This part joins two robot rods to the top of a laser platform. Datum is the platform's centre line, x across and y rearward.

Below it ends an upright 20 x 40 mm profile, covering x = ±20 and y = 18 to 38. It has M5 threads at (±10, 28) and holes for 2.5 mm pins at (±17.9, 20.1). The rods' balls stand on M6 studs at (±61, 30), 15.5 mm above your top face. Two struts come up from below, with M4 screws at (±51, 28). Behind, the flat front of a 60 mm square laser case lies at y = 38. It has two 3 mm pin holes at x = ±22, 3 mm above the profile's end, which must set its position.

A ball can load its stud with 165 N across, 110 N along and 60 N upward. The beam has to land within 1 mm, outdoors. Ten a year.

Position matters most here, so the part is milled from 6061-T6 plate, and ball threads and profile pin holes are cut in one setting. The pin holes, 2.48 mm for a press fit, keep within 0.03 mm.

The plate is 6 mm thick. At the profile's edge the arm is 20.5 mm wide, a modulus of 123 mm³. The ball stands 18.5 mm above the plate's mid-plane and bends it there with 165 x 18.5 + 60 x 41 = 5,500 N mm, which gives 45 MPa, plus 110 x 41 / 420 = 11 MPa from the load along.

The back edge stops at y = 37.5, half a millimetre short of the case, so the profile alone seats it. Two 2.98 mm holes, 8 mm deep in that edge, take the case's pins. Horns on both sides reach round the case in a 61 mm notch, with relieved corners so that its edges never touch.

M6 and M4 threads are cut straight into the plate. The M5 screws pass through 5.5 mm holes.

The part in CadQuery (millimetres):

```python
"""Upper yoke."""

import cadquery as cq

CLEAR = {3: 3.4, 4: 4.5, 5: 5.5, 6: 6.6, 8: 9}  # clearance holes
PROFILE = 40
LEG_X = 238
BEAM_X = LEG_X - PROFILE
BEAM_FACE = BEAM_X - PROFILE / 2
TRACK_RISE = 9
TRACK_X = BEAM_FACE - TRACK_RISE
WEB_BACK = TRACK_X - TRACK_RISE
WEB = 8
WEB_Z = 190
WEB_HEIGHT = 113
WEB_FACE = WEB_BACK - WEB
SHELF = 8
BALL_WIDTH = 9
SPACER = 3
BALL_LIFT = BALL_WIDTH / 2 + SPACER
CARRIAGE_BALLS = {"middle": (105.5, 10, WEB_Z + SHELF + BALL_LIFT), "top": (WEB_FACE + WEB / 2, 40, WEB_Z + WEB_HEIGHT + BALL_LIFT), "low": (146, 117, WEB_Z - BALL_LIFT)}
MIDDLE_BALL_X = 10.5
HEAD_BALLS = {k: tuple(p - m + o for p, m, o in zip(ball, CARRIAGE_BALLS["middle"], (MIDDLE_BALL_X, 0, 0))) for k, ball in CARRIAGE_BALLS.items()}
YOKE, YOKE_R, YOKE_INNER_R = 6, 2, 3.5
MOUNT = 20
MOUNT_FRONT = 18
MOUNT_BACK = MOUNT_FRONT + MOUNT
MOUNT_HOLES = [(s * MOUNT / 2, MOUNT_FRONT + MOUNT / 2) for s in (-1, 1)]
YOKE_BACK = MOUNT_BACK - 0.5
DOWEL_FIT = 0.02
MOUNT_DOWEL = 2.5
MOUNT_DOWEL_INSET = 2.1
MOUNT_DOWELS = [(s * (MOUNT - MOUNT_DOWEL_INSET), MOUNT_FRONT + MOUNT_DOWEL_INSET) for s in (-1, 1)]
CASE_DOWEL, CASE_DOWEL_IN, CASE_DOWEL_XS = 3, 7, (-22, 22)
YOKE_NOTCH, YOKE_RELIEF = 30.5, 2  # the notch round the case, and how far its corner reliefs stand from each side
UPPER_YOKE_OUTLINE = [(0, 25), (8, 17), (62.5, 17), (67.5, 22), (67.5, 46), (YOKE_NOTCH, 46), (YOKE_NOTCH, YOKE_BACK)]
STRUT_FRONT = 22
STRUT_HOLE = 6
STRUT_X = HEAD_BALLS["low"][0]


def both_sides(half):
    """An outline from its half at x >= 0."""
    return [*half, *[(-x, y) for x, y in reversed(half) if x]]


UPPER_YOKE_M6 = [(s * HEAD_BALLS["top"][0], HEAD_BALLS["top"][1]) for s in (-1, 1)]
UPPER_YOKE_M4 = [(s * STRUT_X, STRUT_FRONT + STRUT_HOLE) for s in (-1, 1)]


def reamed(at, d, depth):
    """A blind dowel hole that ends in the drill's point."""
    return (
        cq.Workplane("XY", origin=at)
        .polyline([(0, 0), (d / 2, 0), (d / 2, -depth), (0, -depth - 0.3 * d)])
        .close()
        .revolve(360, (0, 0), (0, 1))
    )


def make_upper_yoke():
    reliefs = [(s * (YOKE_NOTCH - YOKE_RELIEF), YOKE_BACK + YOKE_RELIEF) for s in (-1, 1)]
    piece = (
        cq.Workplane("XY")
        .polyline(both_sides(UPPER_YOKE_OUTLINE))
        .close()
        .extrude(YOKE)
        .edges("|Z")
        .filter(lambda e: abs(e.Center().x) > YOKE_NOTCH + 1 or 1 < abs(e.Center().x) < MOUNT)
        .fillet(YOKE_R)
        .edges(cq.selectors.NearestToPointSelector((*UPPER_YOKE_OUTLINE[0], YOKE / 2)))
        .fillet(YOKE_INNER_R)
        .faces(">Z")
        .workplane(origin=(0, 0, 0))
        .pushPoints(reliefs)
        .hole(2 * YOKE_INNER_R)
        .pushPoints(UPPER_YOKE_M6)
        .hole(6)
        .pushPoints(UPPER_YOKE_M4)
        .hole(4)
        .pushPoints(MOUNT_HOLES)
        .hole(CLEAR[5])
        .pushPoints(MOUNT_DOWELS)
        .hole(MOUNT_DOWEL - DOWEL_FIT)
    )
    for x in CASE_DOWEL_XS:
        piece = piece.cut(reamed((x, YOKE_BACK, YOKE / 2), CASE_DOWEL - DOWEL_FIT, CASE_DOWEL_IN + 1))
    return piece


result = make_upper_yoke()
```
